- Holds the stepper that turns a router's left feed screw, in front of the frame's left front corner.
- Datum: the motor's axis where it meets the frame's front face; x toward the machine's middle, z up.
- Frame: its front face covers everything from x = 10 inward. M5 slot nuts are available at x = 37, z = −56, −36, −16 and 4. The baseboard's top is at z = −66.
- Motor: NEMA 17, 42.3 mm square, in front of the plate with its shaft to the rear. Pilot 22 mm across and 2 mm high; four M3 threads, 5 mm deep, on a 31 mm square.
- Load: 0.27 kg overhung by 38 mm and 0.30 N·m of torque. The screw's thrust is taken elsewhere.
- The motor gives off 5.4 W and may reach about 75 °C.
- Needed: one a year.

A warm motor rules out PETG, which softens near that temperature. ASA keeps its shape, and a single plate is cheapest as a filament print, laid flat on the motor's face.

The plate is 69 × 90 mm and 7 mm thick. It stands on the baseboard, so its height is set without measuring, and four M5 screws in a column hold it to the frame.

Two of the motor's screws, at x = 15.5, lie over the frame, so their heads can't stand proud. All four are sunk 3.2 mm from the rear, which hides a 3 mm head and leaves 3.8 mm of plate under it. An M3 × 8 then enters the motor by 4.2 of its 5 mm.

The 22.6 mm bore centres the pilot with 0.3 mm of play all round. A 0.5 mm lead-in on the motor's side helps it in.

The part in CadQuery (millimetres):

```python
"""Left motor plate."""

import cadquery as cq

CLEAR = {2: 2.2, 3: 3.4, 3.5: 4, 4: 4.5, 5: 5.5, 6: 6.6}
COUNTERBORE = {3: 6.2, 4: 7.8, 5: 10.2}
LEAD_IN = 0.5
CELL = 20
BOARD_T = 16
SLOT_Z = [BOARD_T + CELL / 2 + CELL * k for k in range(4)]
MOTOR_HOLES = 31
PILOT_BORE = 22.6
Y_SCREW_Z = 82
MOTOR_PLATE_T, MOTOR_PLATE_IN, MOTOR_PLATE_OUT, MOTOR_PLATE_HOLES, MOTOR_PLATE_GRIP = 7, 45, 24, 37, 3.8

side = -1

inner, outer, bottom = -side * MOTOR_PLATE_IN, side * MOTOR_PLATE_OUT, BOARD_T - Y_SCREW_Z
plate = (
    cq.Workplane("XZ")
    .moveTo((inner + outer) / 2, (bottom + MOTOR_PLATE_OUT) / 2)
    .rect(abs(inner - outer), MOTOR_PLATE_OUT - bottom)
    .extrude(MOTOR_PLATE_T)
    .edges("|Y")
    .fillet(2)
)

# drilled from the rear face; local x is Z, local y is X
plate = (
    plate.copyWorkplane(cq.Workplane("ZX"))
    .pushPoints([(0, 0)])
    .hole(PILOT_BORE)
    .faces("<Y")
    .edges()
    .chamfer(LEAD_IN)
)
plate = (
    plate.copyWorkplane(cq.Workplane("ZX"))
    .rarray(MOTOR_HOLES, MOTOR_HOLES, 2, 2)
    .cboreHole(CLEAR[3], COUNTERBORE[3], MOTOR_PLATE_T - MOTOR_PLATE_GRIP)
    .pushPoints([(z - Y_SCREW_Z, -side * MOTOR_PLATE_HOLES) for z in SLOT_Z])
    .hole(CLEAR[5])
)

result = plate
```
